- Holds the post for wire spool and feeder against the side of a robot's turret.
- Datum: the centre of four M8 threads in the turret's upright pad, on a 50 mm square, 24 mm deep.
- The post is a steel tube, 50 mm wide and 40 mm deep, with a 3 mm wall. It stands upright on the outer side of this part, with its centre line 12 mm forward of the datum, and its lower end is 53 mm above the datum, clear of the screw heads.
- Post, feeder and a full spool, with 15 kg of wire, weigh 22.9 kg. Their centre of mass is 212 mm above the datum and 94 mm out from the pad.
- Worst case: the turret hits its end stop, which adds 16 m/s² in any level direction.
- Workshop air with spatter. 1,200 a year.

The post has to start above the screws so that a key can reach them, so the foot is a long plate: screws below, tube above. It laps the tube over 120 mm, which gives two long fillet welds and takes the moment out over a length.

It is weakest at the upper screw row, where two 9 mm holes leave 64 mm of its 82 mm width. A stop throws the load outward with 22.9 x 16 x 0.187 = 69 N m, and the overhanging weight adds 21. At 10 mm thickness that gives 90,000 / (64 x 10² / 6) = 84 MPa, well under the 235 of mild steel.

The plate is 214 mm long. As the tube stands 12 mm off its centre line, the 82 mm width leaves 28 mm on one side of the tube and 4 mm on the other for the weld. M8 x 25 screws get 15 mm of thread in the turret.

It is laser-cut with its holes and tumbled, then welded to the tube and painted with the finished post.

The part in build123d (millimetres):

```python
"""Post foot. x points forward, y up and z toward the turret; the datum is at (13, 247, 10), and the tube is welded to the face z = 0."""

import math
from collections import namedtuple
from build123d import *

Metric = namedtuple("Metric", "pitch clear head key sink")
METRIC = {3: Metric(0.5, 3.4, 5.5, 2.5, 6.5), 4: Metric(0.7, 4.5, 7, 3, 8), 5: Metric(0.8, 5.5, 8.5, 4, 10), 6: Metric(1, 6.6, 10, 5, 11),
          8: Metric(1.25, 9, 13, 6, 15), 10: Metric(1.5, 11, 16, 8, 18), 12: Metric(1.75, 13.5, 18, 10, 20), 16: Metric(2, 18, 24, 14, 34),
          20: Metric(1.5, 22, 30, 17, 33), 25: Metric(1.5, 25.5, 32, 30, 38), 30: Metric(1.5, 33, 45, 22, 48)}


def grid(us, vs):
    return [(u, v) for u in us for v in vs]


def box(u0, u1, v0, v1, r=0):
    return [(u0, v0, r), (u1, v0, r), (u1, v1, r), (u0, v1, r)]


POST_SCREWS = grid((-12, 38), (222, 272))
POST_FOOT = box(-28, 54, 206, 420, 5)
POST_FOOT_T = 10
CUT = Mode.SUBTRACT


def plane_at(side, level=0):
    """Sketch plane across an axis: (y, z) across X, (x, z) across Y and (x, y) across Z."""
    if isinstance(side, Plane):
        return side.offset(level)
    return {"X": Plane.YZ.offset(level), "Y": Plane.XZ.offset(-level), "Z": Plane.XY.offset(level)}[side[-1]]


def spot(side, level, at=(0, 0)):
    return plane_at(side, level).from_local_coords(tuple(at[:2]))


def arc_at(before, corner, after):
    """Start, middle and end of the arc that rounds a corner (u, v, radius)."""
    p = Vector(corner[:2])
    a, b = (Vector(before[:2]) - p).normalized(), (Vector(after[:2]) - p).normalized()
    half = math.acos(a.dot(b)) / 2
    leg = corner[2] / math.tan(half)
    return p + a * leg, p + (a + b).normalized() * corner[2] * (1 / math.sin(half) - 1), p + b * leg


def path(corners, closed=False):
    arcs = [arc_at(corners[k - 1], c, corners[(k + 1) % len(corners)]) if c[2] else (Vector(c[:2]),) * 3 for k, c in enumerate(corners)]
    edges = []
    for k, arc in enumerate(arcs):
        if (k or closed) and (arcs[k - 1][2] - arc[0]).length > 1e-6:
            edges.append(Edge.make_line(arcs[k - 1][2], arc[0]))
        if corners[k][2]:
            edges.append(Edge.make_three_point_arc(*arc))
    return Wire(edges)


def outline(corners):
    return Face(path([(*c, 0)[:3] for c in corners], closed=True))


def circle(d, at=(0, 0)):
    return Face(Wire.make_circle(d / 2, Plane(origin=(*at, 0))))


def face_of(shape):
    return shape if isinstance(shape, Face) else outline(shape)


def pad(axis, low, high, shape, mode=Mode.ADD):
    run = spot(axis, high) - spot(axis, low)
    extrude(plane_at(axis, low) * face_of(shape), run.length, dir=run.normalized(), mode=mode)


def discs(axis, low, high, d, points=((0, 0),), mode=Mode.ADD):
    run = spot(axis, high) - spot(axis, low)
    extrude([plane_at(axis, low) * circle(d, p) for p in points], run.length, dir=run.normalized(), mode=mode)


def plate(shape, thickness, *holes):
    """A flat blank with groups of holes (diameter, points)."""
    pad("Z", 0, thickness, shape)
    for d, points in holes:
        discs("Z", 0, thickness, d, points, CUT)


with BuildPart() as foot:
    plate(POST_FOOT, POST_FOOT_T, (METRIC[8].clear, POST_SCREWS))

result = foot.part
```
